Twenty a year are needed of the piece that hangs a welding wrist from its swivel reducer, with under 20 kg below it and up to 56 N m of torque. Heights are from the reducer's output face, on the swivel axis: that face is 70 mm across with six M5 threads on a 58 mm circle, the reducer's fixed body, 90 mm across, begins 22 mm up, and a fixed shelf lies 47 mm up; just under the shelf a loose stop ring 4 mm thick must rest on the part and be driven by a 6 mm pin at radius 53.5 mm. The wrist's top face, 100 mm deep, lies 88 mm down, with a spigot 89.9 mm across and 18 mm high that has four radial M5 threads 76 mm down, and a cable guard with a 23.6 mm spigot comes in from below, held by two M4 screws on a 35 mm circle.

All the seats are round and on one axis, so I turn the neck from 6061-T6, 120 mm across and 130 mm long, and bore it from both ends. A 10 mm web between the bores bolts to the reducer, which a 70 mm recess centres.

Above the web, a 94 mm bore lets the skirt rise round the fixed body with 2 mm of air, which shields the reducer from spatter. The skirt's 13 mm rim carries the stop ring and holds the pin, pressed 12 mm deep. At full torque the pin takes 56 / 0.0535 = 1,050 N.

Below the web, a 90 mm bore takes the wrist's spigot. Before the wrist goes on, it also lets a key reach the six reducer screws. The four radial screws are countersunk, so nothing stands out, and the lower edge tapers to 100 mm to meet the wrist.

The model, in build123d:

```python
"""Wrist neck. z = 0 is its lower face, 88 mm below the reducer's output face; z points up."""

import math
from types import SimpleNamespace as Sizes
from build123d import *

DOWEL = (6, 16)
SWIVEL = Sizes(d=90, h=25, pilot=54, circle=81, out=(70, 22), out_circle=58, shaft=(25, 21, 57))  # hollow strain wave unit, size 20
NECK_D, NECK_L, NECK_GAP, NECK_WEB, NECK_WAY, NECK_SKIRT, NECK_BORE = 120, 130, 5, 10, 24, 94, 90
GUARD = Sizes(d=19, bore=16, top=62, flange=(44, 3), screws=35)  # turns with the neck and keeps the cable off the reducer's fast shaft
STOP_RING = Sizes(t=4, d=124, lug_d=140, neck_pin=53.5, shelf_pin=66)
FORK = (120, 100, 175)
PITCH = {3: 0.5, 4: 0.7, 5: 0.8, 6: 1, 8: 1.25, 10: 1.5, 12: 1.75, 20: 2.5}
CLEARANCE = {3: 3.4, 4: 4.5, 5: 5.5, 6: 6.6, 8: 9, 10: 11, 12: 13.5}
SUNK_HEAD = 2.24
LEAD_IN = 0.5
PRESS = 0.02
CUT = Mode.SUBTRACT
UNDER = (Align.CENTER, Align.CENTER, Align.MAX)


def polar(radius, angle):
    return radius * math.cos(math.radians(angle)), radius * math.sin(math.radians(angle))


def ring(d, count=4, start=45, centre=(0, 0)):
    return [(centre[0] + x, centre[1] + y) for x, y in (polar(d / 2, start + 360 * k / count) for k in range(count))]


def top(z, points=((0, 0),)):
    """Spots on a face; each spot's z axis points out of the face."""
    return [Pos(x, y, z) for x, y in points]


def right(x, points=((0, 0),)):
    return [Pos(x, y, z) * Rot(0, 90, 0) for y, z in points]


def recesses(spots, d, depth):
    with Locations(*spots):
        Cylinder(d / 2, depth, align=UNDER, mode=CUT)


HOLES = []  # a record of each hole's place, kind and size; the solid does not depend on it


def listed(spots, kind, d, depth, **more):
    HOLES.extend(Sizes(spot=spot, kind=kind, d=d, depth=depth, **more) for spot in spots)
    recesses(spots, d, depth)


def drilled(spots, d, depth, blind=False):
    listed(spots, "drilled", d, depth, blind=blind)


def tapped(spots, m, depth, blind=False, pitch=None):
    pitch = pitch or PITCH[m]
    listed(spots, "tapped", m, depth, blind=blind, pitch=pitch)
    if blind:
        recesses(spots, round(m - pitch + 0.01, 1), depth + 3 * pitch)


def reamed(spots, d, depth, blind=False):
    listed(spots, "reamed", d, depth, blind=blind)


def dowel_holes(spots, dowel, depth, fit, blind=False):
    reamed(spots, dowel[0] + fit, depth, blind)


def cones(spots, d):
    with Locations(*spots):
        Cone(0, d / 2, d / 2, align=UNDER, mode=CUT)


def countersunk(spots, m, depth):
    listed(spots, "drilled", CLEARANCE[m], depth, blind=False, sink=SUNK_HEAD * m)
    cones(spots, SUNK_HEAD * m)


def half_section(points):
    with BuildSketch(Plane.XZ) as section:
        with BuildLine():
            Polyline(*points, close=True)
        make_face()
    return section.sketch


NECK_PIN = [(0, STOP_RING.neck_pin)]
NECK_SEAT = NECK_L + NECK_GAP - SWIVEL.h - SWIVEL.out[1]
NECK_OUTLINE = [(FORK[1] / 2, 0), (NECK_D / 2, 5), (NECK_D / 2, NECK_L - LEAD_IN), (NECK_D / 2 - LEAD_IN, NECK_L)]
NECK_TOP_BORE = [(NECK_SKIRT / 2, NECK_L), (NECK_SKIRT / 2, NECK_SEAT + 3), (SWIVEL.out[0] / 2 + LEAD_IN, NECK_SEAT + 3), (SWIVEL.out[0] / 2, NECK_SEAT + 3 - LEAD_IN), (SWIVEL.out[0] / 2, NECK_SEAT), (NECK_WAY / 2, NECK_SEAT)]
NECK_LOW_BORE = [(NECK_BORE / 2 + LEAD_IN, 0), (NECK_BORE / 2, LEAD_IN), (NECK_BORE / 2, NECK_SEAT - NECK_WEB), (NECK_WAY / 2, NECK_SEAT - NECK_WEB)]
NECK_SCREW_Z, GUARD_POINTS = 12, ring(GUARD.screws, 2, 90)


def radial_spots(d, z):
    return [Rot(0, 0, 90 * k) * spot for k in range(4) for spot in right(d / 2, [(0, z)])]


with BuildPart() as neck:
    revolve(half_section(NECK_OUTLINE + NECK_TOP_BORE + NECK_LOW_BORE[::-1]), Axis.Z)
    drilled(top(NECK_SEAT, ring(SWIVEL.out_circle, 6, 0)), CLEARANCE[5], NECK_WEB)
    countersunk(radial_spots(NECK_D, NECK_SCREW_Z), 5, (NECK_D - NECK_BORE) / 2 + 1)
    tapped(top(NECK_SEAT, GUARD_POINTS), 4, NECK_WEB)
    dowel_holes(top(NECK_L, NECK_PIN), DOWEL, DOWEL[1] - 2, -PRESS, blind=True)

result = neck.part
```
